We need the floor of a benchtop vacuum oven's cabinet, 2,000 a year, for indoor use. Measure x from the cabinet's left face, y from its front, z from the floor's underside. The hood's walls stand at x 0.91 and 589.09 inside, with corner flanges 6 mm wide in front and 12 mm behind. Front panels start at z 7.5. Rear sheets lie on y 414, one with a 3.5 mm tapping screw at x 358.5, z 7. Feet on M5 screws at x 135 and 555, y 40 and 374 carry 53 kg. M5 hinge screws pass up into a tapped pad at (538, 14) and (564, 14), under 130 N. Screws with 9.5 mm heads go in from below at x 244 and 476, y 66 and 374. A 3 W heat sink at y 285, left of x 141, needs air from below. Keep a 12 mm test finger out.

The floor closes the hood from below, carries 53 kg to four feet and lets screws and air through. I fold it from laser-cut 1.21 mm DC01 and powder-coat it after welding. The side flanges are 15 mm high, to lap the hood's walls for spot welds. The front lip is 6 mm high and stays 1.5 mm below the panels. The rear one is 12 mm high and has a 2.7 mm hole for the tapping screw. Both stop 0.2 mm short of the hood's flanges.

A 1.21 mm sheet holds only one and a half turns of M5, so the feet get 6.4 mm holes for pressed-in nuts. The hinge screws pass through 5.5 mm holes to their pad. Holes of 11 mm admit the 9.5 mm heads but no 12 mm finger. Air enters through twelve slots of 40 x 4 mm, 12 x 157 = 1,880 mm² in all.

The part in FreeCAD (millimetres):

```python
"""Base. Here z runs from the bench, 25 mm below the floor's underside; x and y are the brief's."""

import FreeCAD as App
import Part
from FreeCAD import Vector
import math

RIGHT = Vector(1, 0, 0)
LEFT = Vector(-1, 0, 0)
BACK = Vector(0, 1, 0)
FRONT = Vector(0, -1, 0)
UP = Vector(0, 0, 1)
SIDES = (-1, 1)
GA20 = 0.91
GA18 = 1.21
CLEAR = {2.9: 3.2, 3: 3.4, 3.5: 4, 4: 4.5, 5: 5.5, 6: 6.6}  # clearance holes by screw size
PILOT = {2.9: 2.3, 3.5: 2.7}  # for tapping screws
CLINCH_HOLE = {3: 4.2, 5: 6.4}
WIDTH = 590
DEPTH = 414
FOOT_H = 25
RIM = 6
SEAM = 1.5
JOINT_GAP = 0.2
REAR_RIM, WELD_LAP = 12, 15
PANEL_X = (RIM + SEAM, 138.5)
PANEL_MID = sum(PANEL_X) / 2
FEET = [(x, y) for x in (135, 555) for y in (40, DEPTH - 40)]  # about the centre of mass
REAR_SPLIT = 127
REAR_EDGE = 7
REAR_MID = (REAR_SPLIT + WIDTH) / 2
SLOT_L, SLOT_W, BASE_SLOTS = 40, 4, (50, 10, 2, 6)  # air slots, their pitches and counts
AXIS_X = 360
LEG_X = 116
BEARER_Y = (66, 220, 374)
SKID_ACCESS = 11
SKID_X, SKID_SCREW_Y = [AXIS_X + s * LEG_X for s in SIDES], BEARER_Y[::2]
SKID_SCREWS = [(x, y) for x in SKID_X for y in SKID_SCREW_Y]
PIVOT_X = 208
PIVOT_Y = -23
HINGE_SCREWS = [(-30, 37), (-4, 37)]
HINGE_HOLES = [(AXIS_X + PIVOT_X + x, PIVOT_Y + y) for x, y in HINGE_SCREWS]
POWER_AT = (260, 205)
POWER_SIZE = (100, 70)
SINK_L = 70
SINK_AT = (285, POWER_AT[1] + (POWER_SIZE[1] + SINK_L) / 2 + 1)


def drill(points, way, d, depth):
    return [Part.makeCylinder(d / 2, depth, Vector(*point), way) for point in points]


def fold(start, end, inward, rise, height, t):
    """A square flange on the outer corner line from start to end. The sheet lies inward of it and ends two thicknesses
    short of the line."""
    start, end = Vector(*start), Vector(*end)

    def p(a, b):
        return start + inward * a + rise * b

    outer = 2 * t - 2 * t * math.sqrt(0.5)
    inner = 2 * t - t * math.sqrt(0.5)
    profile = Part.Wire([
        Part.Arc(p(2 * t, 0), p(outer, outer), p(0, 2 * t)).toShape(),
        Part.LineSegment(p(0, 2 * t), p(0, height)).toShape(),
        Part.LineSegment(p(0, height), p(t, height)).toShape(),
        Part.LineSegment(p(t, height), p(t, 2 * t)).toShape(),
        Part.Arc(p(t, 2 * t), p(inner, inner), p(2 * t, t)).toShape(),
        Part.LineSegment(p(2 * t, t), p(2 * t, 0)).toShape(),
    ])
    return Part.Face(profile).extrude(end - start)


def slot(x, y, z, length, width, depth):
    """A slot along x with round ends, centred on x and y."""
    r = width / 2
    a = length / 2 - r
    outline = Part.Wire([
        Part.LineSegment(Vector(x - a, y - r, z), Vector(x + a, y - r, z)).toShape(),
        Part.Arc(Vector(x + a, y - r, z), Vector(x + a + r, y, z), Vector(x + a, y + r, z)).toShape(),
        Part.LineSegment(Vector(x + a, y + r, z), Vector(x - a, y + r, z)).toShape(),
        Part.Arc(Vector(x - a, y + r, z), Vector(x - a - r, y, z), Vector(x - a, y - r, z)).toShape(),
    ])
    return Part.Face(outline).extrude(UP * depth)


bend = 2 * GA18
base = Part.makeBox(WIDTH - 2 * (GA20 + bend), DEPTH - 2 * bend, GA18, Vector(GA20 + bend, bend, FOOT_H))

flanges = []
for y, inward, wide in ((0, BACK, RIM), (DEPTH, FRONT, REAR_RIM)):
    flanges.append(fold((wide + JOINT_GAP, y, FOOT_H), (WIDTH - wide - JOINT_GAP, y, FOOT_H), inward, UP, wide, GA18))
for x, inward in ((GA20, RIGHT), (WIDTH - GA20, LEFT)):
    flanges.append(fold((x, bend, FOOT_H), (x, DEPTH - bend, FOOT_H), inward, UP, WELD_LAP, GA18))
base = base.fuse(flanges).removeSplitter()

holes = drill([(x, y, FOOT_H) for x, y in FEET], UP, CLINCH_HOLE[5], GA18)
holes += drill([(x, y, FOOT_H) for x, y in HINGE_HOLES], UP, CLEAR[5], GA18)
holes += drill([(x, y, FOOT_H) for x, y in SKID_SCREWS], UP, SKID_ACCESS, GA18)  # the skids' screws pass through, and no finger
holes += drill([(REAR_MID, DEPTH, FOOT_H + REAR_EDGE)], FRONT, PILOT[3.5], GA18)

# air enters the control bay under the heat sink
pitch_x, pitch_y, count_x, count_y = BASE_SLOTS
for i in range(count_x):
    for j in range(count_y):
        x = PANEL_MID + (i - (count_x - 1) / 2) * pitch_x
        y = SINK_AT[0] + (j - (count_y - 1) / 2) * pitch_y
        holes.append(slot(x, y, FOOT_H, SLOT_L, SLOT_W, GA18))

result = base.cut(holes).removeSplitter()
Part.show(result)
```
